- Upright that carries one driven side wheel of a rover and hangs on two parallel links. Datum: the wheel's axle.
- Links: 14 mm high with round ends, 13 mm wide over their bush flanges, on 6 mm pins at heights 127 and 163. They leave to one side and swing ±45°.
- A rubber stop sits between them on a 5 mm spring pin at height 145.
- Below, the leg stands on a flat at height 28. Its outboard face meets the wheel drive 50.5 mm from the tyre's middle; the leg's middle is at 60.
- Two M4 screws with 6 mm locating sleeves cross it at height 35, 11 mm apart.
- A cover above passes 17.8 mm from the upper pin.
- Kerb blow: 120 N rearward at the axle, in the tyre's middle.
- Outdoors; 80 a year.

Two links must lie inside the leg and swing, so it becomes a channel milled from 19 mm square 6061-T6 bar, 148 mm long.

The slot is 13.4 mm wide, which gives the links 0.2 mm of float a side and leaves 2.8 mm cheeks. Its floor is 2 mm thick and clears the links' ends by 0.5 mm. At the top the slot runs out, because a link raised by 45° passes above the leg's end. Only a low lip stays at the back.

The leg ends 13 mm above the upper pin. Its corners then swing at a radius of 16.1 mm, inside the cover's 17.8.

The lowest 21 mm stay solid for the two 6 mm sleeve holes. Twist governs the strength: 120 N × 60 mm = 7.2 N m gives about 67 MPa of shear in the open channel, plus about 40 MPa of bending at the lower pin's holes.

The part in CadQuery (millimetres):

```python
"""Leg. z = 0 is its lower end, 28 mm above the axle.
PIVOT_ZS, LEG_TOP, LEG_SLOT and LEG_STOP_Z are heights above the ground, which lies 75 mm below the axle."""

import cadquery as cq

TYRE_D = 150
AXLE_Z = TYRE_D / 2
LEAD_IN = 0.3
SLEEVE = (4.5, 6, 10)
BAR, SLOT_FLOOR, SLOT_R, CAP_FLOOR = 19, -7.5, 3.25, -4.5
LINK_W = 12
LINK_FLOAT = 0.2
PIN_D = 6
PIVOT_BUSH = (PIN_D, 7, 6, 11, 0.5)  # bore, outside, length, flange and its thickness; two in each eye
SLOT_W = LINK_W + 2 * (PIVOT_BUSH[4] + LINK_FLOAT)
STOP_PIN_D = 5
PIVOT_ZS = [202, 238]
LEG_TOP, LEG_SLOT, LEG_STOP_Z = 251, (124, 248.5), sum(PIVOT_ZS) / 2
HOUSING_SEAT = 28
FOOT_H = 14
LEG_SCREW_X = 5.5
LEG_SCREW_Y = HOUSING_SEAT + FOOT_H / 2


def slot_outline(z0, z1, radius=SLOT_R, width=SLOT_W):
    return cq.Sketch().push([(0, (z0 + z1) / 2)]).rect(width, z1 - z0).reset().vertices().fillet(radius)


def slot_lead_in(z0, z1, radius=SLOT_R, face=BAR / 2):
    k = 2 * LEAD_IN
    inner = slot_outline(z0, z1, radius)
    outer = slot_outline(z0 - k, z1 + k, radius + k, SLOT_W + 2 * k)
    return (
        cq.Workplane("XZ", origin=(0, face - LEAD_IN, 0))
        .placeSketch(inner, outer.moved(cq.Location((0, 0, -k))))
        .loft(ruled=True)
    )


def channel_slot(body, z0, z1, top):
    """The slot that takes the links, open to +y; it runs out at the top over all but its deepest 3 mm."""
    for floor, end in ((SLOT_FLOOR, z1), (CAP_FLOOR, top + 2 * SLOT_R)):
        body = body.cut(cq.Workplane("XZ", origin=(0, floor, 0)).placeSketch(slot_outline(z0, end)).extrude(-BAR))
    return body.cut(slot_lead_in(z0, top + 2 * SLOT_R))


LEG_BOTTOM = AXLE_Z + HOUSING_SEAT
LEG_SCREWS = [(s * LEG_SCREW_X, LEG_SCREW_Y - HOUSING_SEAT) for s in (-1, 1)]

leg = cq.Workplane("XY").box(BAR, BAR, LEG_TOP - LEG_BOTTOM, centered=(True, True, False))
leg = channel_slot(leg, LEG_SLOT[0] - LEG_BOTTOM, LEG_SLOT[1] - LEG_BOTTOM, LEG_TOP - LEG_BOTTOM)

result = (
    leg.copyWorkplane(cq.Workplane("YZ", origin=(BAR / 2, 0, 0)))
    .pushPoints([(0, z - LEG_BOTTOM) for z in PIVOT_ZS])
    .hole(PIN_D)
    .pushPoints([(0, LEG_STOP_Z - LEG_BOTTOM)])
    .hole(STOP_PIN_D)
    .pushPoints(LEG_SCREWS)
    .hole(SLEEVE[1])
)
```
